Close the underside and nose of a robot's lower hull against spray and stones. One shell covers the front half and the same shell, turned round, the rear: 20 a year. It comes off to reach the chains, sliding out endways once the bumpers and lifting eyes ahead of it are unscrewed. At the front, the two rear winch screws must come out too: their heads hang 8 mm below the tray and would stop the shell after 58 mm, before its lip is clear of the sides.

Measure from mid-length and from pivot height. The two hull sides are 12 mm aluminium plate with outer faces 340 mm apart. Their edge runs level at 83 below, to the pivot 312 mm from the middle. It rounds the pivot at 83 mm radius and rises straight, leaning back 15°. The tray above has its underside at 157. Back to 279.5 from the middle, the sides stop 3.5 mm below it. Plates on the outer faces stand past the edge, so nothing may be wider than 340. Between these plates, bumpers come within 5.6 mm of the edge at the nose. At mid-length a cross bar, 44 wide, has its underside level with the edge.

One sheet can follow floor, nose and top without a seam, so I cut it by laser, roll the nose to the sides' 83 mm radius and bend a lip at the top. The sheet is 3 mm 5052-H32, an alloy that takes the bend; the inside radius is 6 mm.

The lip goes into the 3.5 mm gap under the tray with 0.5 to spare. The width is 339, which leaves 0.5 at each outer plate. Sealant fills both gaps. At mid-length the shell stops 0.25 short of the middle, so the two halves meet over the cross bar with a 0.5 mm seam.

Sixteen M5 holes hold it: six along each side and four into the bar. Those along the sides lie over the middle of the 12 mm side plates. The long edges, the seam edge and the lip's free edge are broken by 0.25 mm for the hands that take it off. Unbroken, the lip would meet them with 339 mm of sharp edge on each face.

The model, in CadQuery:

```python
"""Belly pan: x forward from mid-length, y up from pivot height, z across the hull."""

import math
import cadquery as cq

M5_CLEARANCE = 5.5  # ISO 273 medium hole
PIVOT_X = 312
SIDE_IN, SIDE_T = 158, 12
SIDE_OUT = SIDE_IN + SIDE_T
NOSE_R, NOSE_LEAN, SIDE_TOP = 83, 15, 157  # round the pivot, then leaning back
PAN_T, PAN_BEND, PAN_LIP_X, PAN_SEAM, PAN_BREAK = 3, 6, 280, 0.25, 0.25
PAN_PLAY = 0.5  # the pan slides in between the plates on the sides' outer faces, and its lip under the tray; sealant fills the play
PAN_HALF = SIDE_OUT - PAN_PLAY
PAN_FLOOR_SCREWS, PAN_NOSE_SCREWS = (40, 120, 200, 280), (35, 100)
KEEL_SCREW_X = 12
KEEL_SCREW_Z = (-110, -37, 37, 110)
SIDE_MID = SIDE_IN + SIDE_T / 2


def polar(r, degrees):
    return r * math.cos(math.radians(degrees)), r * math.sin(math.radians(degrees))


def pan_line(lift):
    """The hull's belly, nose and top lip, so far off the sides' edge."""
    nx, ny = polar(1, NOSE_LEAN)
    bend_y = SIDE_TOP - PAN_T - PAN_BEND
    bend_x = PIVOT_X + (NOSE_R - PAN_BEND - bend_y * ny) / nx

    def arc(x, y, r, start, end):
        turns = [polar(r, a) for a in (start, (start + end) / 2, end)]
        return [(x + dx, y + dy) for dx, dy in turns]

    return [
        (PAN_SEAM, -NOSE_R - lift),
        *arc(PIVOT_X, 0, NOSE_R + lift, -90, NOSE_LEAN),
        *arc(bend_x, bend_y, PAN_BEND + lift, NOSE_LEAN, 90),
        (PAN_LIP_X, SIDE_TOP - PAN_T + lift),
    ]


def trace(sketch, line):
    """Draw on from the line's first point: straight, nose, straight, bend, straight."""
    _, nose, nose_mid, nose_end, bend, bend_mid, bend_end, last = line
    return (
        sketch.lineTo(*nose)
        .threePointArc(nose_mid, nose_end)
        .lineTo(*bend)
        .threePointArc(bend_mid, bend_end)
        .lineTo(*last)
    )


outer, inner = pan_line(PAN_T), pan_line(0)[::-1]
profile = cq.Workplane("XY", origin=(0, 0, -PAN_HALF)).moveTo(*outer[0])
profile = trace(profile, outer).lineTo(*inner[0])
pan = trace(profile, inner).close().extrude(2 * PAN_HALF)

# both ends all round, the seam and the lip's free edge
pan = (
    pan.edges()
    .filter(lambda e: abs(e.Center().z) > PAN_HALF - 0.1 or e.Center().x < PAN_LIP_X + 1)
    .chamfer(PAN_BREAK)
)

# screws up through the belly, into the sides and along the seam
floor_screws = [(x, z) for x in PAN_FLOOR_SCREWS for z in (-SIDE_MID, SIDE_MID)]
seam_screws = [(KEEL_SCREW_X, z) for z in KEEL_SCREW_Z]
pan = (
    pan.copyWorkplane(cq.Workplane("XZ", origin=(0, -NOSE_R - PAN_T, 0)))
    .pushPoints(floor_screws + seam_screws)
    .hole(M5_CLEARANCE, PAN_T)
)

# screws through the leaning nose, measured up from where its round ends
nx, ny = polar(1, NOSE_LEAN)
r = NOSE_R + PAN_T
nose = cq.Plane(origin=(PIVOT_X + r * nx, r * ny, 0), xDir=(-ny, nx, 0), normal=(nx, ny, 0))
pan = (
    pan.copyWorkplane(cq.Workplane(nose))
    .pushPoints([(s, z) for s in PAN_NOSE_SCREWS for z in (-SIDE_MID, SIDE_MID)])
    .hole(M5_CLEARANCE, PAN_T)
)

result = pan
```
